On the nose of a drone's deck, a satellite receiver with a compass, 18 x 18 mm underneath, has to sit at least 12 mm above the deck, away from the power leads. From the pod's centre on the deck, y pointing aft, M2 screws come up at (±13, 0) and go on into a cover above; a slip ring 12.5 mm across stands 9 mm out of the deck at (0, -4) and sways a few millimetres with the gimbal below. The receiver's lead comes up behind the centre, through a 6 mm hole at (0, 10.5), and an antenna's lead, 1.1 mm thick, comes up through the same hole, crosses over the slip ring and goes on up at the front; 150 are needed a year, for dry outdoor use.

The base is a raised seat and a hood over the slip ring, with hardly any load. At 150 a year it is printed in PA12 powder, which also doesn't disturb the compass.

It is a round cup, upside down, 33 mm across and 15 mm high. The 1.6 mm walls leave 13.4 mm of height inside, so the slip ring has 4.4 mm above it and room to sway. The antenna's lead crosses in that gap; it is taped to the roof, so that the slip ring doesn't rub it, and leaves 3.3 mm free.

The flat roof takes the receiver. Two columns, 5.2 mm thick with 2.4 mm holes, guide the long screws through to the cover and keep them from crushing the roof. Two 4.4 mm holes, 11.6 mm ahead of and behind the centre, let the leads through. The top edge has a 1 mm chamfer.

CAD program (build123d, mm):

```python
"""Pod base."""

from build123d import *

PRINTED_M2 = 2.4


def both(*points):
    """Points on either side of the centre line."""
    return [(side * x, y) for x, y in points for side in (1, -1)]


POD_D = 33
POD_BASE_H = 15
POD_WALL = 1.6
POD_SCREWS = both((13, 0))
UP = (Align.CENTER, Align.CENTER, Align.MIN)

with BuildPart() as part:
    Cylinder(POD_D / 2, POD_BASE_H, align=UP)
    chamfer(part.edges().group_by(Axis.Z)[-1], 1)
    Cylinder(POD_D / 2 - POD_WALL, POD_BASE_H - POD_WALL, align=UP, mode=Mode.SUBTRACT)
    with Locations(*POD_SCREWS):
        Cylinder(2.6, POD_BASE_H - 1, align=UP)
        Hole(PRINTED_M2 / 2)
    with Locations((0, 11.6), (0, -11.6)):
        Hole(2.2)  # ways for the receiver's lead and the antenna's

result = part.part
```
